- Closes the back of a floor cleaning robot's upper body, and goes on last.
- Datum: floor, mid-plane, and the vertical seam with the front half; "back" is from the seam.
- Meets the neck 213 mm up (452 wide, 262 back) and the lid's rim (444 wide, 251 back, 581 up at the seam and 619 at the rear).
- Fixing points: a steel upright, face 251 back, at 55 either side, 335 and 545 up; a post on each side, 9 back, 285 and 540 up.
- Must leave free: station fittings and a drain pipe within 108 either side, 258 to 290 up; lid hinges and stops within 78 either side, from 584 up; a 22 mm switch at 480 up; a camera at 520 up.
- Lets out a blower's air (23 mm outlet), and holds a drain hose's clip 92 to one side, 520 up.
- Splashes and knocks. 1,500 a year.

ABS, injection moulded, 3 mm thick, drawn off to the rear. The rim rises toward the back, so the upper side walls lean by 3° to leave the mould.

The upright stands well inside the back wall. Four-millimetre screws therefore sit in deep wells about 10 mm wide, whose 2.5 mm floors bear on the steel. The heads stay sunk and the thin wall isn't pulled in.

The station's fittings and the drain pipe share one window of 224 × 44, and a notch 166 wide clears hinges and lid stops. The blower's air leaves by eight slots of 100 × 4. They give 3,170 mm², over seven times the outlet, so they hardly throttle it.

The 28 mm switch hole lets a finger through to the 22 mm head, which sits behind the wall. It is drilled out together with the sprue. A small boss with a 2.8 mm pilot takes the hose clip's screw.

CAD program (CadQuery, mm):

```python
"""Rear shell. z is up from the floor and x runs from the mid-plane; y runs to the back, with the seam at y = 35."""

import math
import cadquery as cq

WALL = 3  # of the large covers
SHUT_OFF = 3.5  # lean of the edges along which a mould's halves shut on each other
SUNK = {3: (3.4, 6.8)}  # hole and countersink for ISO 10642
NECK_TOP = 213
SEAM_Y, FLAT_BACK = 35, 80
LEAN = 0.012  # draft of the side walls toward the seam
REAR_LEAN = 0.052  # more under the rising rim, so that the rear shell leaves its mould
BODY_RINGS = [(226, 292, 262, NECK_TOP + 0.5, 0), (234, 297, 269, 246, 0), (227, 287, 261, 522, 0.15), (222, 275, 251, 540, 0.15)]
REAR_SCREWS = [(s * 55, z) for s in (-1, 1) for z in (335, 545)]
DOCK_W, DOCK_Z, SWITCH_Z = 224, (254, 298), 480
SIDE_POST = ((229.8, 272), (222.8, 554))
SEAM_SCREWS, SEAM_PITCH = ((285, 3.3), (540, 3.8)), 18  # z, and the head's height over the post
HINGE_NOTCH = (166, 566)  # width, bottom z
LID_SLOPE = 5
HINGE_R = 8
BACK_DRAFT = 2
BACK_TILT = math.radians(LID_SLOPE + BACK_DRAFT)  # of the lid's flat back, level with the hinge pin
REAR_WEB = SEAM_Y + BODY_RINGS[3][2] + HINGE_R * math.cos(BACK_TILT) + 3 * math.sin(BACK_TILT) - HINGE_R
DRAIN_X = 92
DRAIN_HOLDER = (305, 520)
DOCK_CAMERA_Z = 520
SIDES = (-1, 1)


def front_view(y, z=0):
    """A workplane at y with x to the right and z up; it extrudes toward -y."""
    return cq.Workplane("XZ", origin=(0, y, z))


def rod(d, at, way, length, draft=0):
    """A cylinder from a point along y, to the back (way 1) or the front (way -1); with draft it narrows."""
    start, along = cq.Vector(*at), cq.Vector(0, way, 0)
    if draft:
        end = d / 2 - length * math.tan(math.radians(draft))
        return cq.Workplane(obj=cq.Solid.makeCone(d / 2, end, length, start, along))
    return cq.Workplane(obj=cq.Solid.makeCylinder(d / 2, length, start, along))


def rounded_box(w, h, r):
    return cq.Sketch().rect(w, h).vertices().fillet(r)


def shut_off(height, lean=SHUT_OFF):
    """How far an edge of this height leans for a shut-off."""
    return height * math.tan(math.radians(lean))


def quarter(a, b, q, flat, lean, count=12):
    """Evenly spaced points of a quarter oval from (a, 0) to (flat, b), and their step."""
    fine = []
    for k in range(301):
        u = math.cos(k * math.pi / 600) * (k < 300)
        v = math.sin(k * math.pi / 600) ** (2 / q)
        fine.append(cq.Vector(flat + (a - flat - lean * b * v) * u, b * v, 0))
    run = [0.0]
    for m, n in zip(fine, fine[1:]):
        run.append(run[-1] + (n - m).Length)
    step = run[-1] / count
    points = [fine[0]]
    for k in range(1, count):
        s = step * k
        i = max(j for j, r in enumerate(run) if r <= s)
        points.append(fine[i] + (fine[i + 1] - fine[i]) * ((s - run[i]) / (run[i + 1] - run[i])))
    return points + [fine[-1]], step


def body_ring(ring, inset=0):
    """The rear half of a ring of the grey body."""
    half, front, rear, z, rise = ring
    lean = REAR_LEAN if rise else LEAN
    points, step = quarter(half - inset, rear - inset, 5 if rise else 4, FLAT_BACK, lean)

    def place(u, v):
        return cq.Vector(u, SEAM_Y + v, z + rise * (v + front))

    def spline(through, *ends):
        tangents = [(place(u, v) - place(0, 0)) * step for u, v in ends]
        return cq.Edge.makeSpline(through, tangents=tangents, parameters=[float(k) for k in range(len(through))], scale=False)

    first = [place(p.x, p.y) for p in points]
    last = [place(-p.x, p.y) for p in reversed(points)]
    return cq.Wire.assembleEdges([
        spline(first, (-lean, 1), (-1, 0)),
        cq.Edge.makeLine(first[-1], last[0]),
        spline(last, (-1, 0), (-lean, -1)),
        cq.Edge.makeLine(last[-1], first[0]),
    ])


def body_half(inset=0):
    rings = [body_ring(ring, inset * k) for ring, k in zip(BODY_RINGS, (1.03, 1.03, 1.1, 1.25))]
    return cq.Workplane(obj=cq.Solid.makeLoft(rings, True))


POST_UP = (cq.Vector(SIDE_POST[1][0], 0, SIDE_POST[1][1]) - cq.Vector(SIDE_POST[0][0], 0, SIDE_POST[0][1])).normalized()
POST_OUT = cq.Vector(0, 1, 0).cross(POST_UP)


def on_post(z, out=0, y=0):
    """A point off the outer face of the right side post."""
    x0, z0 = SIDE_POST[0]
    return cq.Vector(x0, y, z0) + POST_UP * ((z - z0) / POST_UP.z) + POST_OUT * out


def seam_screws(proud=0):
    """The heads of the screws that hold the rear shell to the side posts; z points out."""
    places = []
    for s in SIDES:
        for z, head in SEAM_SCREWS:
            at = on_post(z, head + proud, SEAM_Y + SEAM_PITCH / 2)
            places.append(cq.Plane((s * at.x, at.y, at.z), (0, 1, 0), (s * POST_OUT.x, 0, POST_OUT.z)).location)
    return places


def hinge_notch():
    w, z = HINGE_NOTCH

    def edge(more):
        return rounded_box(w + 2 * more, 100 + 2 * more, 6 + more)

    return (
        front_view(320, z + 50)
        .placeSketch(edge(shut_off(40)), edge(-shut_off(20)).moved(cq.Location((0, 0, 60))))
        .loft(ruled=True)
    )


# with a boss for the drain hose's holder
shell = body_half().union(rod(9, (DRAIN_X, *DRAIN_HOLDER), -1, 9, -3))

inside = body_half(WALL)
for x, z in REAR_SCREWS:
    inside = inside.cut(rod(15, (x, REAR_WEB, z), 1, 30, -3))
shell = shell.cut(inside)

# screw wells
for x, z in REAR_SCREWS:
    shell = shell.cut(rod(10, (x, REAR_WEB + 2.5, z), 1, 30, -3))
shell = shell.cut(front_view(REAR_WEB).pushPoints(REAR_SCREWS).circle(4.5 / 2).extrude(-3))

dock = front_view(320, sum(DOCK_Z) / 2).placeSketch(rounded_box(DOCK_W, DOCK_Z[1] - DOCK_Z[0], 6)).extrude(50)
shell = shell.cut(dock).cut(hinge_notch())
shell = shell.cut(rod(2.8, (DRAIN_X, *DRAIN_HOLDER), -1, 14))

# exhaust of the dust blower
shell = shell.cut(front_view(320).pushPoints([(0, 365 + 11 * k) for k in range(8)]).slot2D(100, 4).extrude(50))

shell = shell.cut(front_view(REAR_WEB, SWITCH_Z).circle(28 / 2).extrude(-30))
shell = shell.cut(front_view(REAR_WEB, DOCK_CAMERA_Z).circle(20 / 2).extrude(-30))

d, head = SUNK[3]
screw = (
    cq.Workplane("XZ")
    .polyline([(0, 0), (head / 2 + 1, 0), (d / 2, (d - head) / 2 - 1), (d / 2, -7), (0, -7)])
    .close()
    .revolve(360, (0, 0, 0), (0, 1, 0))
)
for place in seam_screws(1):
    shell = shell.cut(cq.Workplane(obj=screw.val().moved(place)))

result = shell
```
